- The bar crosses under a belt conveyor and holds two sliding blocks that carry the belt's returning run.
- Measure from the conveyor's middle line and from the underside of its two side walls, against which the bar is drawn.
- Side walls: outer faces at ±173. An M6 screw from below goes into each at ±160.5.
- Sliding blocks: stand on the bar's top at ±70, each 30 × 60, held by an M6 screw from above into a slot nut. A tongue 5.8 wide under each block must keep it square.
- Plastic end caps: two pegs each, 5.2 wide, 13 high and 10 long, 26.4 apart. Their hooks catch 13.7 in from the bar's end.
- Load: about 15 N of belt. Oil and water drip on it, and the blocks are warm.
- Needed: 200 a year.

With only 15 N to carry, the connections set the section. I extrude it in 6063-T6, 36 × 25 mm, and anodise it.

A T-slot with a 6.2 mm mouth runs along the top. It takes the slot nuts at ±70 and guides the blocks' tongues, so the bar needs no drilled holes for the blocks.

Two side chambers, 5.6 × 21 and 26.4 apart, receive the caps' pegs with 0.4 play in width. Four 5 mm holes, centred 15 from the ends, give the hooks their catch. A 7 mm chamber lies under the slot. It is narrower than an M6 head, so the screws bear on solid edges.

The bar is sawn to 356 mm. That puts its ends 5 mm outside the side walls and leaves 17.5 mm beyond the centre of each 6.6 mm screw hole.

The model, in CadQuery:

```python
"""Return bar. The origin is in its middle, 12.5 below the underside of the side walls."""

import cadquery as cq

SLOT6 = (6.2, 3, 9.75, 16.3, 7)  # slot I6
CLEAR = {4: 4.5, 5: 5.5, 6: 6.6, 8: 9, 10: 11, 16: 17.5}  # clearance holes
DIE_R = 1  # small corners of the extrusions
INNER = 148
SIDE_T = 25
SCREW_WAY = 7  # a chamber that a screw crosses is narrower than its head
BAR_W = 36
BAR_H = 25
BAR_L = 356
BAR_R = 2
BAR_CHAMBER, BAR_CHAMBER_Y, BAR_FLOOR, BAR_WEB = (5.6, 21), 13.2, 2.5, 2
HOOK_HOLE = 5
HOOK_HOLE_X = 15
SLOT_X = INNER + SIDE_T / 2
SIDES = (1, -1)  # right, left


def t_slot(slot):
    """The section of a profile slot, with its mouth at the origin and its floor toward -y."""
    mouth, lip, floor, wide, flat = slot
    half = [(mouth / 2, 0), (mouth / 2, -lip), (wide / 2, -lip), (wide / 2, (wide - flat) / 2 - floor), (flat / 2, -floor)]
    return half + [(-x, y) for x, y in reversed(half)]


def square(pitch_x, pitch_y):
    """The four corners of a hole pattern."""
    return [(a * pitch_x / 2, b * pitch_y / 2) for a in SIDES for b in SIDES]


def make_return_bar():
    slot = (
        cq.Workplane("YZ", origin=(-BAR_L / 2, 0, BAR_H / 2))
        .polyline(t_slot(SLOT6))
        .close()
        .extrude(BAR_L)
    )
    chambers = (
        cq.Workplane("XY")
        .pushPoints([(0, e * BAR_CHAMBER_Y) for e in SIDES])
        .box(BAR_L, *BAR_CHAMBER)
        .edges("|X")
        .fillet(DIE_R)
    )
    screw_chamber = (
        cq.Workplane("XY", origin=(0, 0, BAR_FLOOR - BAR_H / 2))
        .box(BAR_L, SCREW_WAY, BAR_H - BAR_FLOOR - SLOT6[2] - BAR_WEB, centered=(True, True, False))
        .edges("|X")
        .fillet(DIE_R)
    )
    return (
        cq.Workplane("XY")
        .box(BAR_L, BAR_W, BAR_H)
        .edges("|X")
        .fillet(BAR_R)
        .cut(slot)
        .cut(chambers)
        .cut(screw_chamber)
        .copyWorkplane(cq.Workplane("XY", origin=(0, 0, BAR_H / 2)))
        .pushPoints([(s * SLOT_X, 0) for s in SIDES])
        .hole(CLEAR[6])
        .pushPoints(square(BAR_L - 2 * HOOK_HOLE_X, 2 * BAR_CHAMBER_Y))
        .hole(HOOK_HOLE)
    )


result = make_return_bar()
```
